Two wheels on one side of a stage's carriage hang on axles that never move; this is the axle. Heights count from the carriage's face above the wheel.

Going down come a 1.25 mm spacer with a 4.8 mm bore, a V-wheel with an inner ring of 4.76 mm bore and 7.9 mm width, and an M4 nut 3.2 mm high. The nut is tightened to 1.7 Nm. The bench lies 15 mm below the face. Going up, the carriage has a reamed 6 mm hole, 4 mm long, then a counterbore 9.5 mm across and 5 mm deep to its top, where loads are bolted on.

A side push on the carriage puts 370 N on the wheel, 5.2 mm below the face. The axle must stay square and free of play for the life of a hired machine, in dusty air. Yearly need: 1,600.

The wheel hangs on one end, so bending decides. At the carriage's face the moment is 370 x 5.2 = 1,924 Nmm. The wheel's bore limits the shank to 4.73 mm, and this gives 185 MPa. Toughened 42CrMo4 carries it, with the nut's pull on top. The stud is turned, ground on its body and nickel plated.

The body is 6.04 mm, pressed into the 6 mm hole with 0.04 mm of grip. It holds the stud square and without play, and a 0.8 mm taper leads it in. A head 9.3 mm across and 3.5 mm high takes the nut's pull and stays 1.5 mm below the carriage's top.

The M4 thread ends in a 2.9 mm neck. The neck lies inside the wheel's ring, below the loaded part of the shank, where it sees mainly the nut's pull: about 2.1 kN, or 320 MPa.

The part in build123d (millimetres):

```python
"""Fixed stud, upright as fitted. The carriage's face above the wheel is at z = 15."""

from build123d import *

LEAD_IN = 0.4
RACE_Z = 9.8
WHEEL_W = 7.9
STUD_SEAT_Z, STUD_END_Z, STUD_D, STUD_NECK_D = 19, 2, 4.73, 2.9
FIXED_HEAD_D = 9.3
FIXED_HEAD_H = 3.5
FIXED_BODY_D, FIXED_BODY_L, STUD_GRIP = 6, 4, 0.04  # ground body in a reamed hole


def outline(corners, plane=Plane.XY):
    """A sketch through corners (u, v) or (u, v, radius)."""
    with BuildSketch(plane) as sketch:
        area = sum(a[0] * b[1] - a[1] * b[0] for a, b in zip(corners, corners[1:] + corners[:1]))
        Polygon(*[c[:2] for c in corners[::1 if area > 0 else -1]], align=None)
        for u, v, radius in (c for c in corners if len(c) > 2):
            fillet(sketch.vertices().sort_by_distance((u, v, 0))[0], radius)
    return sketch.sketch


def turned(profile):
    """Revolves a profile of (diameter, z) about z."""
    revolve(outline([(d / 2, z) for d, z in profile], Plane.XZ), Axis.Z)


def stud_shank():
    """Profile of a stud's M4 end and of the journal for its wheel."""
    journal = RACE_Z - WHEEL_W / 2 + 1.6
    return [(0, STUD_END_Z), (4 - 2 * 0.5, STUD_END_Z), (4, STUD_END_Z + 0.5), (4, journal - 1.4), (STUD_NECK_D, journal - 1.4),
            (STUD_NECK_D, journal), (4, journal), (STUD_D, journal + LEAD_IN)]


def stud_head(d, height):
    top = STUD_SEAT_Z + height
    return [(d, STUD_SEAT_Z), (d, top - LEAD_IN), (d - 2 * LEAD_IN, top), (0, top)]


def fixed_stud_profile():
    body, z = FIXED_BODY_D + STUD_GRIP, STUD_SEAT_Z - FIXED_BODY_L
    return [*stud_shank(), (STUD_D, z), (body, z + 0.8), (body, STUD_SEAT_Z), *stud_head(FIXED_HEAD_D, FIXED_HEAD_H)]


with BuildPart() as stud:
    turned(fixed_stud_profile())

result = stud.part
```
